Children turn this toy dog's ears by hand, and an ear must stay where it is put while the toy walks. It should feel soft, and when it hangs it should reach past the jaw, at least 40 mm below its axle.

Heights are from the seat on the head. The axle is a cone, Ø9 at the seat and 2.4 mm high, narrowing by 9° a side. The seat lies in a round pocket, Ø24.8 at its floor and wider outward. A hard cap is screwed to the axle and does not turn. Its Ø18.2 skirt ends 3.2 mm above the seat, and four ribs under it end at 2.7 mm, reaching 5.4 mm from the axis.

The same ear goes on both sides, 400,000 a year.

Rubber friction can do the holding, so the ear is one moulding in TPE, which is also soft to the touch.

Its root is a Ø24.4 ring with a floor 3 mm thick. The cap's ribs end at 2.7 mm, so they press 0.3 mm into that floor and brake the ear. The blade weighs about 2 g with its centre some 27 mm out, which asks for only 0.5 mN m. I expect about 3, to be tested. The bore follows the axle's cone with 0.2 mm of play, and a Ø19.2 recess takes the cap's skirt.

The blade reaches 46.5 mm from the axis, past the jaw. It is 20.8 mm wide and 3 mm thick, with edges rounded to 1 mm. It is symmetrical about its length and so serves both sides.

The model, in build123d:

```python
"""Ear."""

import math
from build123d import *

DRAFT = 0.8
PLAY = 0.2  # on the diameter of a running fit
EAR_D, EAR_HEIGHT, EAR_RECESS_D, EAR_FLOOR = 24.4, 7.8, 19.2, 3
EAR_BLADE, BLADE_THICK, BLADE_LEVEL = [(9, 6.5), (16, 9.3), (26, 10.4), (37, 8.3), (44, 4.8), (46.5, 0)], 3, 5.3
EAR_DRAFT = 9
EAR_AXLE = (9, 2.4)


def peg(at, d, start, end, draft=DRAFT):
    """A round along Z, d across at start, that narrows toward end by draft (or widens, if that is negative)."""
    plane, length = Plane((*tuple(at)[:2], start), z_dir=(0, 0, end - start)), abs(end - start)
    if not draft:
        return Solid.make_cylinder(d / 2, length, plane)
    return Solid.make_cone(d / 2, d / 2 - length * math.tan(math.radians(draft)), length, plane)


def rounded(corners):
    """A polygon of (x, y, radius)."""
    with BuildSketch() as outline:
        with BuildLine():
            Polyline([corner[:2] for corner in corners], close=True)
        make_face()
        for x, y, radius in corners:
            if radius:
                fillet(outline.vertices().sort_by_distance((x, y, 0))[0], radius)
    return outline.sketch


r = EAR_D / 2
with BuildPart() as blade:
    with BuildSketch(Plane.XY.offset(BLADE_LEVEL - BLADE_THICK / 2)):
        with BuildLine():
            edge = Spline(*EAR_BLADE, *[(x, -y) for x, y in EAR_BLADE[-2::-1]])
            Line(edge @ 1, edge @ 0)
        make_face()
    extrude(amount=BLADE_THICK)
    fillet(blade.edges().filter_by(GeomType.BSPLINE), BLADE_THICK / 3)
with BuildPart() as ear:
    with BuildSketch(Plane.XZ):
        add(rounded([(0, 0, 0), (r - 0.1, 0, 0.4), (r, BLADE_LEVEL, 0), (r - 0.1, EAR_HEIGHT, 1.5), (0, EAR_HEIGHT, 0)]))
    revolve(axis=Axis.Z)
    add(blade.part)
    add([peg((0, 0), EAR_RECESS_D, EAR_HEIGHT + 0.1, EAR_FLOOR), peg((0, 0), EAR_AXLE[0] + PLAY, 0, EAR_HEIGHT, EAR_DRAFT)], mode=Mode.SUBTRACT)

result = ear.part
```
